Front of a small camera housing that works in dust and splashes. Camera and light are both fixed to it, so that they come out with it.

1. Datum: the middle of the housing's open rim; x across, y up, z forward. The housing is 56 mm wide and 55 mm high, with walls of 2.4 mm.
2. One 2.9 mm tapping screw comes down through its roof at x = 0, z = −4.
3. The camera's board is 39 mm square, with holes 34 mm apart for 2.2 mm tapping screws from behind. The lens axis is at y = 1.5. The lens reaches 20.2 mm ahead of the board, and its last 5 mm are 14 mm across.
4. The lens is wide-angled; nothing may cut into the picture. It should not touch what the head runs against.
5. A light bar, 68 × 15 mm, is glued on at y = −19.5.
6. Water must not get in past the lens.
7. 150 a year.

The face is a 3 mm plate with everything else behind it, so it prints in ASA with its front on the bed, and the light bar gets a flat face to stick to.

A lip 4 mm deep, with 0.2 mm of play, locates it in the housing. A block under the roof takes the single screw; the lip holds the other three sides.

Four 6 mm posts set the board 21 mm behind the front. The lens then ends 0.8 mm inside the face, so a joist touches the plate or the light bar before the lens. The hole is 15 mm and flares to 18 mm at the front, out of the wide picture.

Round the lens a 20 mm collar holds an O-ring of 14 × 1.5 mm. Its groove is 16.4 mm across, which leaves 1.2 mm for a 1.5 mm cord: 20% of squeeze. A printed groove is rough, so the seal needs a splash test.

The part in FreeCAD (millimetres):

```python
"""Camera face. Its origin is the middle of its front; z points forward and y up."""

import FreeCAD as App
import Part
from FreeCAD import Vector

PILOT = {2.2: 1.9, 2.9: 2.4}  # holes for tapping screws in plastic
LEAD_IN = 0.5
LENS_GROOVE = (16.4, 1.8)
LENS_COLLAR = (20, 3.2)
YOKE_TOP = 187
BOX = (64, 56, 55)
BOX_X = 93
BOX_WALL = 2.4
BOX_R = 2.5
FACE_T = 3
BOX_SCREW_X = 150
LENS_HOLE = 15
LENS_Z = 216
CAMERA_HOLES = 34
CAMERA_SETBACK = 21


def grid(length, width, x=0, y=0):
    return [(x + i * length / 2, y + j * width / 2) for i in (-1, 1) for j in (-1, 1)]


DOWN = Vector(0, 0, -1)


def block(length, width, z, h):
    """A box centred on the z axis, from z up to z + h."""
    return Part.makeBox(length, width, h, Vector(-length / 2, -width / 2, z))


def edges_at(shape, z):
    """The edges whose centres are at height z."""
    return [e for e in shape.Edges if abs(e.CenterOfMass.z - z) < 1e-3]


BOX_Z = YOKE_TOP + BOX[2] / 2
FACE_X = BOX_X + BOX[0]
CAMERA_SCREWS = grid(CAMERA_HOLES, CAMERA_HOLES, 0, LENS_Z - BOX_Z)

width, height = BOX[1:]
inside = (width - 2 * BOX_WALL - 0.4, height - 2 * BOX_WALL - 0.4)

face = block(width, height, -FACE_T, FACE_T)
face = face.makeFillet(BOX_R, [e for e in edges_at(face, -FACE_T / 2) if e.CenterOfMass.y > 0])
face = face.makeChamfer(0.8, edges_at(face, 0))

# the lip that locates it in the box
lip = block(inside[0], inside[1], -FACE_T - 4, 4)
lip = lip.makeFillet(1.5, edges_at(lip, -FACE_T - 2))
lip = lip.makeChamfer(LEAD_IN, edges_at(lip, -FACE_T - 4))
lip = lip.cut(block(inside[0] - 3.6, inside[1] - 3.6, -FACE_T - 5, 6))

screw_block = Part.makeBox(10, 8, 8, Vector(-5, height / 2 - BOX_WALL - 8, -FACE_T - 8))
screw_hole = Part.makeCylinder(
    PILOT[2.9] / 2, BOX_WALL + 8, Vector(0, height / 2, BOX_SCREW_X - FACE_X), Vector(0, -1, 0)
)

posts = [
    Part.makeCylinder(3, CAMERA_SETBACK - FACE_T, Vector(x, y, -CAMERA_SETBACK))
    for x, y in CAMERA_SCREWS
]
pilots = [
    Part.makeCylinder(PILOT[2.2] / 2, 7, Vector(x, y, -CAMERA_SETBACK)) for x, y in CAMERA_SCREWS
]

# the collar with the O-ring's groove
lens = Vector(0, LENS_Z - BOX_Z, 0)
back = lens + DOWN * FACE_T
collar = Part.makeCylinder(LENS_COLLAR[0] / 2, LENS_COLLAR[1], back, DOWN)
groove = Part.makeCylinder(LENS_GROOVE[0] / 2, LENS_GROOVE[1], back, DOWN)
groove_cone = Part.makeCone(
    LENS_GROOVE[0] / 2, LENS_HOLE / 2, 1, back + DOWN * LENS_GROOVE[1], DOWN
)
lens_hole = Part.makeCylinder(LENS_HOLE / 2, FACE_T + LENS_COLLAR[1], lens, DOWN)
countersink = Part.makeCone(LENS_HOLE / 2 + 1.5, LENS_HOLE / 2, 1.5, lens, DOWN)

face = face.multiFuse([lip, screw_block, collar] + posts).removeSplitter()
for tool in [screw_hole, groove, groove_cone, lens_hole, countersink] + pilots:
    face = face.cut(tool)

result = face.removeSplitter()
Part.show(result)
```
